Each of an aircraft's two propeller motors bolts to a mount inside the front of a slim plastic nacelle, so 120 mounts are needed a year. Taking the motor's rear face and axis as datum, the motor has four M3 threads, 4 mm deep, on a 19 mm circle at 45° to the vertical; the nacelle offers a 35.9 mm bore, which ends 6 mm behind the datum at a shoulder open to 32.6 mm, and four radial M2.5 countersunk screws, 8 mm long, at the same angles, 3 mm behind the datum, their heads flush at radius 21.8 mm. Cooling air must pass through to the controller behind, three 2 mm motor leads must come forward, and the mount sees 0.3 N m of torque, about 15 N of thrust, vibration and the motor's heat.

Heat and small threads decide the material: 6061 aluminium conducts the motor's heat into the passing air and holds M2.5 threads in its rim. The part is a disc, so it is turned from bar, then drilled, cross-drilled and tapped in a jig, and anodised.

At 35.6 mm across it slides into the nacelle with 0.3 mm of play. The load on the rim screws is small: 0.3 / 0.0178 = 17 N of torque reaction, and square to it the 15 N of thrust, which pulls the mount forward out of its bore. Together that is √(17² + 15²) = 23 N, shared by four, or about 6 N each.

The 6 mm thickness reaches back to the nacelle's shoulder and gives those screws room, since a 2.5 mm hole at mid-thickness leaves 1.75 mm on each face. It also suits an M3 x 10 motor screw, which then fills the motor's 4 mm of thread.

Motor and rim screws share the 45° lines. That leaves the quarters between them free for four 7 mm openings on a 24 mm circle. Air passes three, and the leads pass the fourth through a bush.

CAD program (OpenSCAD, mm):

```openscad
// Firewall.

$fn = 96;

MOTOR_SCREWS = 19;
FIREWALL_D = 35.6;
FIREWALL_T = 6;
FIREWALL_VENTS = 24;
FIREWALL_SCREW_R = 21.8;
VENT_BUSH = [7, FIREWALL_T];  // lines the vent that the phase leads pass: hole, length
CHAMFER = 0.5;
eps = 0.01;

module disc(d, t, c) {
    r = d / 2;
    rotate_extrude()
        polygon([[0, -t], [r - c, -t], [r, c - t], [r, -c], [r - c, 0], [0, 0]]);
}

module hole(d) {
    translate([0, 0, -FIREWALL_T - eps])
        cylinder(d = d, h = FIREWALL_T + 2 * eps);
}

difference() {
    disc(FIREWALL_D, FIREWALL_T, CHAMFER);
    hole(8);
    for (a = [45:90:315])
        rotate([0, 0, a])
            translate([MOTOR_SCREWS / 2, 0, 0])
                hole(3.4);
    for (a = [0:90:270])
        rotate([0, 0, a])
            translate([FIREWALL_VENTS / 2, 0, 0])
                hole(VENT_BUSH[0]);
    for (a = [45:90:315])  // tapped M2.5
        rotate([0, 0, a])
            translate([FIREWALL_SCREW_R, 0, -FIREWALL_T / 2])
                rotate([0, -90, 0])
                    cylinder(d = 2.5, h = FIREWALL_SCREW_R - FIREWALL_D / 2 + 5.5);
}
```
